The fixed foot of a 12 kg welding arm carries the waist reducer and houses the cables. Heights are from the floor; X is forward from the waist axis.

- Floor plate: four M16 on a 300 mm square; two 10 mm dowels at X 150, Y ±115.
- Waist reducer: seats at height 150 on a 160 mm pilot; nine M12 from beneath on a 126 mm circle; an 8 mm dowel at radius 63, 20° from X. Old grease leaves it by an 8 mm way at X −63, to an M12 × 1 fitting beneath. The screw heads under its turning flange pass at height 170, between radius 108 and 125.
- Cable tube on the axis: 82 mm foot at height 147, 64 mm bore.
- The turret's stop pin, 24 mm thick with its sleeve, hangs to height 147 at radius 137.5, at +X when zeroed. Stop it just past ±170°, at up to 18 kN.
- Rear connector plate: 194 × 168 mm, 268 mm behind the axis.
- A 40 mm cable bundle makes a turn of 130 mm radius inside. Its clip and a bonding lead take an M6 each from beneath, at X −100, Y ±34, height 88.
- Zero block: two M3, 14 mm apart, on a flat at X 159, height 216.
- Sole cover: 324 mm across, on eight M4. Earth lead: one M6 on top of the foot.
- Peak loads: 1,500 N m about the axis, 1,800 N m of tilt.
- 500 a year.

The base must be stiff, hollow and open to cables, and no motor has to move it. That suits grey iron, sand cast over one core.

The core leaves through a round opening of about 297 mm in the sole. The same opening lets in the cable bundle and the driver for the M12 screws. The bundle's outer edge turns at 130 + 20 = 150 mm, so the hollow is 157.5 mm in radius, with a drum wall of about 7.5 mm.

Under the reducer the deck is 18 mm thick. The foot is 25 mm thick and relieved by 3 mm, so it bears on four milled pads at the anchors. Tilt pulls each anchor on one side with 1,800 / (2 × 0.3) = 3 kN. When the arm tilts the base over a corner, one anchor takes the most: 1,800 / 0.424 = 4.2 kN, with 0.424 m across the square's diagonal.

The stop is a lug about 20 mm wide at −X. It meets the pin at 180° − asin((10 + 12) / 137.5) = 170.8°. It rises only to height 166, and an 8 mm blend leads it into the deck.

The model, in CadQuery:

```python
"""Base."""

import math
import cadquery as cq

DRAFT = 1.2
LEAD_IN = 0.5
FOOT, FOOT_H, FOOT_CORNER, FOOT_RELIEF, FOOT_PAD = 336, 25, 14, 3, 66
ANCHOR_PITCH, FOOT_DOWEL_Y = 300, 115
DRUM_R, DRUM_TOP, DRUM_WALL, DRUM_BLEND = 165, 224, 7.5, 12
BOX_X, BOX_W, BOX_TOP = -268, 200, 177
DECK_UNDER, DECK_TOP, J1_FACE = 132, 144, 150
WELL_R, J1_STOP_R, J1_STOP_W, J1_STOP_TOP, J1_STOP_BLEND = 152, 110, 20, 166, 8  # the turret's stop pin meets this lug at 170.8 degrees
SOLE_D, SOLE_Z, SOLE_SCREWS = 324, 6, 313
HARNESS_X, HARNESS_Z, HARNESS_D, CLIP_REACH, CLIP_BAND = -100, 66, 40, 34, 2
ZERO_X, ZERO_Z = 159, 216
EARTH_AT = (-151, -123)
J1_DRAIN_AT, GREASE_WAY, GREASE_RING = (-63, 0), 8, (11, 2)  # old grease leaves under the reducer
TUBE_BORE = 64
COARSE = {3: 0.5, 4: 0.7, 5: 0.8, 6: 1, 8: 1.25, 10: 1.5, 12: 1.75, 16: 2}
CLEARANCE = {3: 3.4, 4: 4.5, 5: 5.5, 6: 6.6, 8: 9, 10: 11, 12: 13.5, 16: 17.5}


def tan(a):
    return math.tan(math.radians(a))


def polar(r, a):
    return r * math.cos(math.radians(a)), r * math.sin(math.radians(a))


def ring(pcd, count, start=0):
    return [polar(pcd / 2, start + 360 * k / count) for k in range(count)]


def corners(w, h, about=(0, 0)):
    return [(about[0] + i * w / 2, about[1] + j * h / 2) for i, j in ((1, -1), (1, 1), (-1, 1), (-1, -1))]


def top(z):
    return cq.Workplane("XY", origin=(0, 0, z))


def under(z):
    return cq.Workplane(cq.Plane((0, 0, z), (1, 0, 0), (0, 0, -1)))


def front(x, z=0):
    """A face that looks toward +X; its sketch axes are Y and Z."""
    return cq.Workplane("YZ", origin=(x, 0, z))


def rear(x, z=0):
    """A face that looks toward -X; its sketch axes are Y and -Z."""
    return cq.Workplane(cq.Plane((x, 0, z), (0, 1, 0), (-1, 0, 0)))


def flipped(spots):
    return [(u, -v) for u, v in spots]


def outline(points, z, inset):
    """The wire at height z round the corners (u, v, radius) of an anticlockwise polygon, drawn in by inset."""
    arcs = []
    for a, (u, v, r), b in zip(points[-1:] + points, points, points[1:] + points[:1]):
        into = cq.Vector(u - a[0], v - a[1]).normalized()
        out = cq.Vector(b[0] - u, b[1] - v).normalized()
        turn = into.cross(out).z
        centre = cq.Vector(u, v) + (out - into) * (r / abs(turn))
        reach = math.copysign(r, turn) - inset
        arcs.append([centre + cq.Vector(d.y, -d.x).normalized() * reach for d in (into, into + out, out)])
    path = top(z).moveTo(arcs[-1][2].x, arcs[-1][2].y)
    for arrive, middle, leave in arcs:
        path = path.lineTo(arrive.x, arrive.y).threePointArc(middle, leave)
    return path.close().val()


def drafted(points, parting, end, angle=DRAFT):
    """An outline on the parting plane, drawn to the height end with draft."""
    wires = [outline(points, z, abs(z - parting) * tan(angle)) for z in sorted((parting, end))]
    return cq.Workplane(obj=cq.Solid.makeLoft(wires, True))


def rod(d, z0, z1):
    return top(z0).circle(d / 2).extrude(z1 - z0)


def hollow(x0, x1, w, h, r, z):
    """A block along X with rounded corners."""
    return front(x0, z).rect(w, h).extrude(x1 - x0).edges("|X").fillet(r)


def tapped(body, face, spots, m, depth, pitch=None, sink=None):
    """Blind threads into a face, with the core drill's end below them; sink: a counterbore (d, depth)."""
    pitch = pitch or COARSE[m]
    if sink:
        body = body.copyWorkplane(face).pushPoints(spots).hole(*sink)
    return body.copyWorkplane(face).pushPoints(spots).cboreHole(m - pitch, m, depth, depth + 2 * pitch)


J1_CARRIER = 160
J1_OUTPUT = ring(126, 9)
J1_DOWEL = [polar(63, 20)]
BOX_Z = (BOX_TOP + FOOT_RELIEF) / 2
BOX_SCREWS = [(y, z) for y in (-84, 0, 84) for z in (-76, 76)]
POST_SPOTS, POST_Z = [(HARNESS_X, side * CLIP_REACH) for side in (1, -1)], HARNESS_Z + HARNESS_D / 2 + CLIP_BAND  # for the harness clip and the bonding lead

# The outer form, with its machining stock.
half, cut = FOOT / 2, FOOT / 2 - FOOT_CORNER
foot = [
    (cut, -half, 5), (half, -cut, 5), (half, cut, 5), (cut, half, 5),
    (-cut, half, 5), (-half, cut, 5), (-half, -cut, 5), (-cut, -half, 5),
]
rim_r = DRUM_R - (DRUM_TOP - FOOT_H) * tan(1)
drum = (
    cq.Sketch()
    .polygon([
        (0, FOOT_H - 5), (DRUM_R + 80, FOOT_H - 5), (DRUM_R + 80, FOOT_H), (DRUM_R, FOOT_H),
        (rim_r, DRUM_TOP + 3), (WELL_R + 1.5, DRUM_TOP + 3), (WELL_R, DECK_TOP), (94, DECK_TOP),
        (90, J1_FACE + 4), (0, J1_FACE + 4), (0, FOOT_H - 5),
    ])
    .vertices(cq.selectors.NearestToPointSelector((DRUM_R, FOOT_H, 0)))
    .fillet(DRUM_BLEND)
    .reset()
    .vertices(cq.selectors.NearestToPointSelector((WELL_R, DECK_TOP, 0)))
    .fillet(J1_STOP_BLEND + 2)
    .reset()
)
base = cq.Workplane("XZ").placeSketch(drum).revolve(360, (0, 0, 0), (0, 1, 0))

# The stop lug, blended into the deck and the wall of the well
lug = corners(WELL_R + 9 - J1_STOP_R, J1_STOP_W + 1, (-(WELL_R + 9 + J1_STOP_R) / 2, 0))
lug = drafted([(u, v, 4) for u, v in lug], DECK_TOP - 2, J1_STOP_TOP, 1).faces(">Z").edges().fillet(3)
on_deck = cq.selectors.BoxSelector((-WELL_R + 7, -12, DECK_TOP - 0.1), (-J1_STOP_R + 5, 12, DECK_TOP + 0.1), boundingbox=True)
on_wall = cq.selectors.BoxSelector((-WELL_R - 8, -12, DECK_TOP - 0.1), (-WELL_R + 12, 12, J1_STOP_TOP + 4), boundingbox=True)
base = base.union(lug).edges(on_deck + on_wall).fillet(J1_STOP_BLEND)

# The foot and its pads
base = base.union(rod(2 * DRUM_R + 160, FOOT_RELIEF, FOOT_H - 5))
base = base.intersect(drafted(foot, FOOT_RELIEF, FOOT_RELIEF + 60).union(rod(2 * DRUM_R, FOOT_H + 20, DRUM_TOP + 9)))
for at in corners(FOOT - FOOT_PAD + 20, FOOT - FOOT_PAD + 20):
    pad = drafted([(u, v, 10) for u, v in corners(FOOT_PAD + 20, FOOT_PAD + 20, at)], FOOT_RELIEF, -3, 10)
    base = base.union(pad.intersect(drafted(foot, FOOT_RELIEF, -3, 1)))

# The box behind the drum
box = [
    (BOX_X - 6, BOX_W / 2 + 2, 6), (BOX_X - 6, -BOX_W / 2 - 2, 6), (-165, -BOX_W / 2 - 2, 20),
    (-115, -BOX_W / 2 - 17, 6), (-115, BOX_W / 2 + 17, 6), (-165, BOX_W / 2 + 2, 20),
]
box = drafted(box, FOOT_RELIEF, BOX_TOP, 1).faces(">Z").edges().fillet(5)
base = base.union(box.cut(rod(2 * WELL_R + 10, DECK_UNDER, DRUM_TOP)))

# The cored hollow under the deck and in the box.
r = DRUM_R - DRUM_WALL
section = (
    cq.Sketch()
    .polygon([
        (0, -8), (r - 9, -8), (r - 9, FOOT_H - 8), (r, FOOT_H), (r - 2, DECK_UNDER),
        (TUBE_BORE / 2 - 3, DECK_UNDER), (TUBE_BORE / 2 - 3, J1_FACE + 8), (0, J1_FACE + 8), (0, -8),
    ])
    .vertices(cq.selectors.NearestToPointSelector((r, FOOT_H, 0)))
    .chamfer(3)
    .reset()
    .vertices(cq.selectors.NearestToPointSelector((r - 2, DECK_UNDER, 0)))
    .chamfer(6)
    .reset()
)
room = cq.Workplane("XZ").placeSketch(section).revolve(360, (0, 0, 0), (0, 1, 0))
post_h = DECK_UNDER + 3 - POST_Z
for x, y in POST_SPOTS:
    room = room.cut(cq.Solid.makeCone(11.5 - post_h * tan(2), 11.5, post_h, cq.Vector(x, y, POST_Z - 2)))
room = (
    room
    .union(hollow(BOX_X + 14, BOX_X + 124, BOX_W - 16, BOX_TOP - 20, 8, BOX_Z).cut(rod(2 * DRUM_R, 0, DRUM_TOP)))
    .union(hollow(BOX_X - 12, BOX_X + 20, BOX_W - 50, BOX_TOP - 42, 10, BOX_Z))
    .union(hollow(BOX_X + 90, BOX_X + 150, 140, 100, 12, BOX_Z - 16))
)
base = base.cut(room)

# sole, sole cover seat and its screw holes
base = base.cut(top(0).rect(FOOT + 80, FOOT + 80).extrude(-8)).cut(rod(SOLE_D + 2, -1, SOLE_Z))
base = tapped(base, under(SOLE_Z), ring(SOLE_SCREWS, 8, 22.5), 4, 9)

# post holes
base = tapped(base, under(POST_Z - 2), flipped(POST_SPOTS), 6, 15, sink=(24, 2))

# anchor holes, foot dowel holes and earth stud
base = (
    base.copyWorkplane(top(FOOT_H))
    .pushPoints(corners(ANCHOR_PITCH, ANCHOR_PITCH))
    .cboreHole(CLEARANCE[16], 28, 1.5)
    .pushPoints([(ANCHOR_PITCH / 2, y) for y in (-FOOT_DOWEL_Y, FOOT_DOWEL_Y)])
    .hole(10)
)
base = tapped(base, top(FOOT_H), [EARTH_AT], 6, 14, sink=(24, 0.5))

# rim
base = base.cut(rod(2 * DRUM_R + 80, DRUM_TOP, DRUM_TOP + 8))

# carrier seat
carrier_r, pilot_r = J1_CARRIER / 2, 41
seat = (
    cq.Workplane("XZ")
    .polyline([
        (0, J1_FACE + 4.2), (carrier_r + LEAD_IN, J1_FACE + 4.2), (carrier_r + LEAD_IN, J1_FACE + 4),
        (carrier_r, J1_FACE + 4 - LEAD_IN), (carrier_r, J1_FACE),
        (pilot_r + LEAD_IN, J1_FACE), (pilot_r, J1_FACE - LEAD_IN), (pilot_r, J1_FACE - 3),
        (TUBE_BORE / 2, J1_FACE - 3), (TUBE_BORE / 2, DECK_UNDER - 1), (0, DECK_UNDER - 1),
    ])
    .close()
    .revolve(360, (0, 0, 0), (0, 1, 0))
)
base = base.cut(seat)

# carrier dowel hole and carrier screw holes
base = base.copyWorkplane(top(J1_FACE)).pushPoints(J1_DOWEL).hole(8, 10)
base = (
    base.copyWorkplane(under(DECK_UNDER))
    .pushPoints(flipped(J1_OUTPUT))
    .cboreHole(CLEARANCE[12], 21, 1.5, J1_FACE - DECK_UNDER + 0.5)
)

# drain fitting hole, drain way and drain seal seat
base = tapped(base, under(DECK_UNDER), [J1_DRAIN_AT], 12, 12, pitch=1, sink=(21, 1.5))
base = (
    base.copyWorkplane(top(J1_FACE))
    .pushPoints([J1_DRAIN_AT])
    .cboreHole(GREASE_WAY, GREASE_RING[0] + 2 * GREASE_RING[1], 1.5, 6.5)
)

# box face and box screw holes
base = base.cut(rear(BOX_X, BOX_Z).rect(BOX_W + 80, BOX_TOP + 80).extrude(8))
base = tapped(base, rear(BOX_X, BOX_Z), BOX_SCREWS, 5, 10)

# zero flat and zero screw holes
base = base.cut(front(ZERO_X, ZERO_Z).rect(80, 32).extrude(8))
base = base.copyWorkplane(front(ZERO_X, ZERO_Z)).pushPoints([(-7, 0), (7, 0)]).hole(3, 7.5)

result = base
```
